A 12 kg drone lands on two parallel runners, 525 mm apart. Each passes through two leg fittings with 16.05 mm bores, 55.5 mm either side of its middle, where a slit ring pinches it. Rubber feet with a 15.4 mm bore push on its ends; each adds 4 mm to the length and touches the ground 11 mm inboard of the tube's end. With its feet the runner may be no longer than 560 mm. A hard landing puts 88 N up into each foot. Keep it as light as you can, for wet grass and 600 a year.

Each end is a cantilever, so length costs strength. At 492 mm, or 500 mm with feet, the stance is nearly as long as it is wide, and the lever from fitting to foot is 179 mm. That makes 88 × 0.179 = 15.8 N m.

The bores fix the outside at 16 mm, which leaves wall and alloy to choose. A 0.7 mm wall has a section modulus of 123 mm³, so the stress is 128 MPa. In 6061 it would yield at 34 N m; 7075 reaches 62 N m at nearly the same mass, and the margin is worth having on a part that meets stones. The tube is bought drawn, sawn to length and anodised. It has no cross holes, because the rings hold it by friction. A 0.4 mm outside chamfer at both ends lets it enter fittings and feet.

The model, in CadQuery:

```python
"""Skid, the runner: it lies along z from one end at z = 0, so its middle is at z = 246."""

import cadquery as cq

LEG_WALL = 0.7  # the runner's wall
LEAD_IN = 0.4
SKID_D = 16
SKID_L = 492

result = (
    cq.Workplane("XY")
    .circle(SKID_D / 2)
    .extrude(SKID_L)
    .faces("<Z or >Z")
    .edges()
    .chamfer(LEAD_IN)
    .cut(cq.Workplane("XY").circle(SKID_D / 2 - LEG_WALL).extrude(SKID_L))
)
```
